Cables enter this cabinet from overhead, through a plate on its roof. Some sites will later add two more, so it must be possible to exchange the plate without touching the roof.

Measure from the centre of the roof's opening, which is 220 long, front to back (x), and 70 wide (y). M5 screws hold the plate at x ±125, y ±50. It carries four M20 glands for 12 mm control cables and one M12 gland for an earth wire. The M20 locknuts are 26 across flats and 5 thick, on a thread 10 long, and must pass through the opening. Lifting eyes stand at y 110; keep within 90 on that side.

The cables are held again inside, so the plate only steadies them. Indoors, 5 to 40 °C; 150 a year.

Five glands go in one row along the opening, 42 mm apart. The M20 locknuts are 30 mm over their corners, so 12 mm stay free between them, and the end one clears the opening by 11 mm. The earth wire takes the last place in the row.

The plate is 274 × 124 and overlaps the opening by 27 mm all round, with its screws 12 mm from the edge. It reaches 62 mm toward the lifting eyes, well inside the 90 allowed.

It is flat 3 mm S235, laser-cut and powder-coated. Plate and locknut take 8 of the gland's 10 mm of thread. The holes are 20.3 and 12.3 mm, close enough for the glands to seat centrally. A site that adds breakers gets a new plate with six cable holes, which is only another cutting program.

The model, in build123d:

```python
"""Gland plate."""

from build123d import *

SHEET = 3
COVER_EDGE = 12
ENTRY_SCREWS = (250, 100)
GLAND_PITCH = 42
CLEAR = {3: 3.4, 4: 4.5, 5: 5.5, 6: 6.6, 8: 9, 12: 13.5}


def corners(size, centre=(0, 0)):
    return [(centre[0] + i * size[0] / 2, centre[1] + j * size[1] / 2) for i in (-1, 1) for j in (-1, 1)]


GLANDS = [(k * GLAND_PITCH, 0) for k in (-2, -1, 0, 1)]
EARTH_GLAND = (2 * GLAND_PITCH, 0)


def plate(size, thickness, corner, holes=(), hole=0):
    with BuildPart() as flat:
        with BuildSketch():
            RectangleRounded(*size, corner)
            if holes:
                with Locations(*holes):
                    Circle(hole / 2, mode=Mode.SUBTRACT)
        extrude(amount=thickness)
    return flat.part


with BuildPart() as cover:
    add(plate([span + 2 * COVER_EDGE for span in ENTRY_SCREWS], SHEET, 5, corners(ENTRY_SCREWS), CLEAR[5]))
    with Locations(*GLANDS):
        Hole(20.3 / 2)  # gland hole M20
    with Locations(EARTH_GLAND):
        Hole(12.3 / 2)  # gland hole M12

result = cover.part
```
